- Shuts a vacuum chamber and holds its window; 100 a year.
- Datum: middle of the inner face; y to the hinges, z up; depths from that face; mm.
- Mouth: 400 x 600, flat land 17 wide. O-ring 633.48 x 5.33, which must stay in the open door; four stop strips, 360 x 4.5 x 1.
- Hinge leaves: 9 x 16, inner ends at y 197.5; M8 button screws at y 207.5, z ±337.5.
- Handle posts: M8 screws at y -200, z ±337.5.
- Catch studs: 6.5 across at y -180, z ±335, 14.9 deep; M8 x 18 ball plungers square to them, 8 deep.
- Stay: 8 thick, 16 wide, at z 335, on a 5 dowel at y 115, 8 deep, put in from the top edge under an M6 x 8 set screw; turns 58° in the door.
- Pane 174 x 12, from outside, on a 154 x 4 O-ring and 0.5 PTFE bed; 1.5 PTFE cushion outside, with a collar 178.4 across round the glass; ring on six M4, circle 188.
- Air load 26 kN; bake 80 °C.

The air bends this plate, so it is 20 mm of flat, stress-relieved 5083, 450 x 710 mm. Without its window it would sag 0.5 mm. It is milled from both sides.

The seal lies in a dovetail 3.7 mm deep with a 4.3 mm mouth, narrower than the cord, so the ring stays in. A 10 mm hole lets the cutter in. The strips sit in a seat 0.7 mm deep and stand 0.3 proud; the cord is squeezed to 4 mm, or 25%.

The pane's seat is 14.2 mm deep: bed, glass and cushion take 14.0, and 0.2 is play, so the window ring never clamps the glass hard. The clear opening is 150 mm.

Leaves, stay and studs get pockets in the inner face, all outside the seal. Each plunger is reached through a slanted notch, so a key can set it with the door open. Blind M4 threads keep the window screws out of the vacuum.

CAD program (CadQuery, mm):

```python
"""Door. Origin as in the brief; x runs to the hinges (its y), y up (its z), z into the chamber.

FRONT is the inner face, BACK the outer.
"""

import math

import cadquery as cq

BORE_W = 400
BORE_H = 600
CORE = {4: 3.3, 5: 4.2, 6: 5, 8: 6.8}
CLEAR = {4: 4.5, 5: 5.5, 6: 6.6, 8: 9}
COUNTERBORE = {5: (9.5, 5), 6: (11, 6.5), 8: (15, 8.5)}
BLIND = {4: (9.5, 12), 5: (10.5, 15), 6: (14, 17), 8: (14.5, 16.5)}  # depth of thread and of drill
GLAND = 4
SEAL_OUT, SEAL_R = 8, 18  # middle of the cord from the bore, and its corners
SEAL_W, SEAL_H = BORE_W + 2 * SEAL_OUT, BORE_H + 2 * SEAL_OUT
DOVETAIL_W, DOVETAIL_ANGLE, ENTRY_D, ENTRY = 9.5, 55, 10, (SEAL_W / 2, 240)  # keeps the ring in the door
STRIP_T = 1
STRIP_OUT = 6.5
STRIP_SEAT_W = 5
STAND_OFF = 0.3
DOVETAIL_DEPTH, STRIP_SINK = GLAND - STAND_OFF, STRIP_T - STAND_OFF
DOOR_W, DOOR_H, DOOR_T, DOOR_R = 450, 710, 20, 10
DOOR_X = -STAND_OFF
WINDOW_D = 150
RING_CIRCLE = 188
RING_COUNT = 6
PANE_T = 12
PANE_PLAY = 0.2
CUSHION_T = 1.5
BED_T = 0.5
SEAT_D, SEAT_DEPTH = 180, CUSHION_T + PANE_PLAY + PANE_T + BED_T  # with room for the PTFE to grow at 80 C
PANE_SEAL_BORE = 154
PANE_GROOVE_W = 5.4
PANE_GROOVE_DEPTH = 2.5
HANDLE_Y = -200
CORNER_Z, FIXING_Y, FIXING_SINK = 337.5, 207.5, 7.5
CORNERS = (CORNER_Z, -CORNER_Z)  # heights of the hinges and of the handle posts
LEAF_T = 9
LEAF_H = 16
LEAF_L = 35
KNUCKLE_R = 6.5
PIN_Y = DOOR_W / 2 + KNUCKLE_R + 1
POCKET_PLAY, POCKET_R = 0.2, 4.5
LEAF_POCKET = (2 * (LEAF_L + POCKET_R), LEAF_H + POCKET_PLAY, POCKET_R)
CATCH_Y, CATCH_Z, SOCKET_D, SOCKET_DEPTH = -180, 335, 10, 16.5
CATCHES = [(CATCH_Y, s * CATCH_Z) for s in (1, -1)]
PLUNGER_X = DOOR_X - 8
PLUNGER_D = 8
PLUNGER_SLANT, NOTCH_AT, NOTCH, NOTCH_DEPTH = 30, 20, (60, 40, POCKET_R), 14  # a key reaches it from the inner face
STAY_Y = 115
STAY_Z = 335
EYE_X = DOOR_X - 8
STAY_GAP, STAY_ROOM, EYE_ROOM_OFF, EYE_DEPTH = 9, 58, 12, 17  # the stay's pocket
DOWEL_HOLE = 5.1
DOWEL_TIP = STAY_Z - 10
KEEPER_D = 6
KEEPER_THREAD = 11.5
FRONT = cq.Workplane("XY")
BACK = cq.Workplane(cq.Plane(origin=(0, 0, -DOOR_T), xDir=(1, 0, 0), normal=(0, 0, -1)))


def seal_course(out=0):
    """Width, height and corner radius of a line that runs beside the middle of the cord."""
    return SEAL_W + 2 * out, SEAL_H + 2 * out, SEAL_R + out


def rounded_block(width, height, radius, depth):
    """A block with rounded corners, from the door's face down."""
    return cq.Workplane("XY").rect(width, height).extrude(-depth).edges("|Z").fillet(radius)


def sunk_hole(places, d, depth=None):
    return places.cboreHole(CLEAR[d], COUNTERBORE[d][0], depth or COUNTERBORE[d][1])


def dowel_hole(edge, z):
    """From the door's top edge across the stay, tapped at its mouth."""
    mouth = cq.Workplane("XZ", origin=(STAY_Y, edge, z))
    hole = mouth.circle(DOWEL_HOLE / 2).extrude(edge - DOWEL_TIP)
    return hole.union(
        cq.Workplane("XZ", origin=(STAY_Y, edge, z)).circle(KEEPER_D / 2).extrude(KEEPER_THREAD)
    )


def seal_sweep(section):
    """A section swept round the mouth, along the middle of the cord."""
    width, height, r = seal_course()
    x, y = width / 2, height / 2
    course = (
        cq.Workplane("XY")
        .moveTo(x, 0)
        .lineTo(x, y - r)
        .tangentArcPoint((x - r, y), relative=False)
        .lineTo(r - x, y)
        .tangentArcPoint((-x, y - r), relative=False)
        .lineTo(-x, r - y)
        .tangentArcPoint((r - x, -y), relative=False)
        .lineTo(x - r, -y)
        .tangentArcPoint((x, r - y), relative=False)
        .close()
    )
    points = [(x + px, pz) for px, pz in section]
    return cq.Workplane("XZ").polyline(points).close().sweep(course)


dovetail_mouth = DOVETAIL_W - 2 * DOVETAIL_DEPTH / math.tan(math.radians(DOVETAIL_ANGLE))
dovetail = [
    (-DOVETAIL_W / 2, -DOVETAIL_DEPTH),
    (DOVETAIL_W / 2, -DOVETAIL_DEPTH),
    (dovetail_mouth / 2, 0),
    (-dovetail_mouth / 2, 0),
]
groove = seal_sweep(dovetail)

door = (
    cq.Workplane("XY", origin=(0, 0, -DOOR_T))
    .box(DOOR_W, DOOR_H, DOOR_T, centered=(True, True, False))
    .edges("|Y")
    .edges("<Z")
    .fillet(DOOR_R)
    .cut(groove)
)
# lets the cutter in, and a pick under the ring
door = door.copyWorkplane(FRONT).pushPoints([ENTRY]).hole(ENTRY_D, DOVETAIL_DEPTH)

strip_seat = rounded_block(*seal_course(STRIP_OUT + STRIP_SEAT_W / 2), STRIP_SINK).cut(
    rounded_block(*seal_course(STRIP_OUT - STRIP_SEAT_W / 2), STRIP_SINK)
)
door = door.cut(strip_seat)

door = door.copyWorkplane(BACK).cboreHole(WINDOW_D, SEAT_D, SEAT_DEPTH)
pane_groove = (
    cq.Workplane("XY", origin=(0, 0, SEAT_DEPTH - DOOR_T))
    .circle(PANE_SEAL_BORE / 2 + PANE_GROOVE_W)
    .circle(PANE_SEAL_BORE / 2)
    .extrude(PANE_GROOVE_DEPTH)
)
door = door.cut(pane_groove)
for diameter, depth in zip((4, CORE[4]), BLIND[4]):
    door = (
        door.copyWorkplane(BACK)
        .polarArray(RING_CIRCLE / 2, 90, 360, RING_COUNT)
        .hole(diameter, depth)
    )

for z in CORNERS:
    door = door.cut(rounded_block(*LEAF_POCKET, LEAF_T).translate((PIN_Y, z, 0)))

eye_room = (
    cq.Workplane("XY", origin=(STAY_Y + EYE_ROOM_OFF, STAY_Z, 0))
    .slot2D(STAY_ROOM, STAY_GAP)
    .extrude(-EYE_DEPTH)
)
door = door.cut(eye_room).cut(dowel_hole(DOOR_H / 2, EYE_X - DOOR_X))

door = sunk_hole(door.copyWorkplane(BACK).pushPoints([(FIXING_Y, z) for z in CORNERS]), 8, FIXING_SINK)
door = sunk_hole(door.copyWorkplane(FRONT).pushPoints([(HANDLE_Y, z) for z in CORNERS]), 8)

door = door.copyWorkplane(FRONT).pushPoints(CATCHES).hole(SOCKET_D, SOCKET_DEPTH)
notch = rounded_block(*NOTCH, NOTCH_DEPTH).translate((NOTCH_AT + NOTCH[0] / 2, 0, 0))
plunger_hole = (
    cq.Workplane("YZ", origin=(0, 0, PLUNGER_X - DOOR_X)).circle(PLUNGER_D / 2).extrude(NOTCH_AT)
)
for (x, y), s in zip(CATCHES, (1, -1)):
    for tool in (notch, plunger_hole):  # x points along the plunger
        door = door.cut(tool.rotate((0, 0, 0), (0, 0, 1), s * PLUNGER_SLANT).translate((x, y, 0)))

result = door
```
